- Top plate of a racing quadcopter: it carries the battery above the electronics and ties the nose to the tail.
- Datum: centre of the board stack, x forward, y left, in mm.
- Front supports: two metal tabs with M3 threads at (34.3, ±11.55). From x = 37.4 forward the same parts curve up past the deck.
- Rear supports: two posts with M3 threads at (-60, ±11.6).
- The boards end 2.5 mm below the deck and must not be touched.
- Battery: up to 190 g, held by a strap 20 mm wide that must not creep along the deck. At 6 g it presses with 12 N.
- Crashes, vibration, damp.
- Weight is tight, and it sits high on the craft.
- 500 a year.

The deck is a beam 94.3 mm long between its screws, and it may not sag onto the boards. In 2 mm carbon, the slotted middle keeps 19.2 mm of width, so I = 12.8 mm⁴ and 12 N at mid-span bends it 12 x 94.3³/(48 x 55,000 x 12.8) = 0.3 mm, against 2.5 mm of room. That margin pays for five long slots that take out weight.

It is routed from sheet and measures 100.3 x 40 mm. Between two pairs of side lugs the edge runs straight for 24.8 mm, so a 20 mm strap fits and the lugs stop it from creeping. A second recess lies further aft.

At the front, two tongues reach onto the metal tabs and end at x = 37.4, where the cage starts to curve up. Four 3.2 mm holes take the screws.

CAD program (CadQuery, mm):

```python
"""Deck."""

import math
import cadquery as cq


def polar(radius, angle, about=(0, 0)):
    return about[0] + radius * math.cos(math.radians(angle)), about[1] + radius * math.sin(math.radians(angle))


def both_sides(half):
    """A whole outline from its left half. A round on the centre line stands once."""
    return half + [(x, -y, r) for x, y, r in reversed(half) if y]


def left_and_right(x, y):
    return [(x, y), (x, -y)]


PLATE_T = 2
M3_CLEAR = 3.2
CAMERA_WIDTH, CAMERA_PLAY = 28, 0.2  # full-size FPV camera, between the cheeks: two side plates at the nose
SPACER_L = 18
CHEEK_Y = (CAMERA_WIDTH + CAMERA_PLAY) / 2
CAGE_T = CHEEK_Y - SPACER_L / 2
CAGE_Y = CHEEK_Y - CAGE_T / 2
DECK_FRONT_X, TAIL_X, TAIL_Y = 34.3, -60, 11.6
TAIL_HOLES = left_and_right(TAIL_X, TAIL_Y)
TAB_HOLES = left_and_right(DECK_FRONT_X, CAGE_Y)
DECK_OUTLINE = both_sides([
    (28.3, 3.9, -2), (36.2, 9.8, 1.2), (36.2, 13.6, 1.2), (31.2, 16.9, -2), (25.6, 18, 2), (15.6, 18, 2), (11.8, 19.4, -2),
    (-13, 19.4, -2), (-16.6, 17.2, 2), (-21.4, 17.2, 2), (-25, 19.4, -2), (-50.6, 19.4, -2), (-53.6, 16.7, 2), (-60.9, 13, 2),
    (-60.9, 9.5, 2), (-63.7, 5.5, -2)])
DECK_SLOTS = [(-2.7, 7, 41.5, 7.8), (-2.7, -7, 41.5, 7.8), (-42.5, 0, 26.5, 8.2), (-42.5, 8.9, 19, 3.4), (-42.5, -8.9, 19, 3.4)]


def profile(rounds):
    """The wire of an outline: its rounds, joined by their common tangents."""
    runs = []
    for (xa, ya, ra), (xb, yb, rb) in zip(rounds, rounds[1:] + rounds[:1]):
        lean = math.asin(round((ra - rb) / math.hypot(xb - xa, yb - ya), 9))
        outward = math.degrees(math.atan2(yb - ya, xb - xa) + lean) - 90
        runs.append((polar(ra, outward, (xa, ya)), polar(rb, outward, (xb, yb)), outward))
    outline = cq.Workplane("XY").moveTo(*runs[-1][1])
    for (x, y, radius), (_, _, before), (leave, end, after) in zip(rounds, runs[-1:] + runs, runs):
        middle = before + math.remainder(after - before, 360) / 2
        outline = outline.threePointArc(polar(radius, middle, (x, y)), leave).lineTo(*end)
    return outline.close()


deck = profile(DECK_OUTLINE).extrude(PLATE_T)
for x, y, length, width in DECK_SLOTS:
    deck = deck.cut(cq.Workplane("XY").center(x, y).slot2D(length, width).extrude(PLATE_T))

result = (
    deck.faces(">Z").workplane(origin=(0, 0, PLATE_T))
    .pushPoints(TAB_HOLES + TAIL_HOLES)
    .hole(M3_CLEAR)
)
```
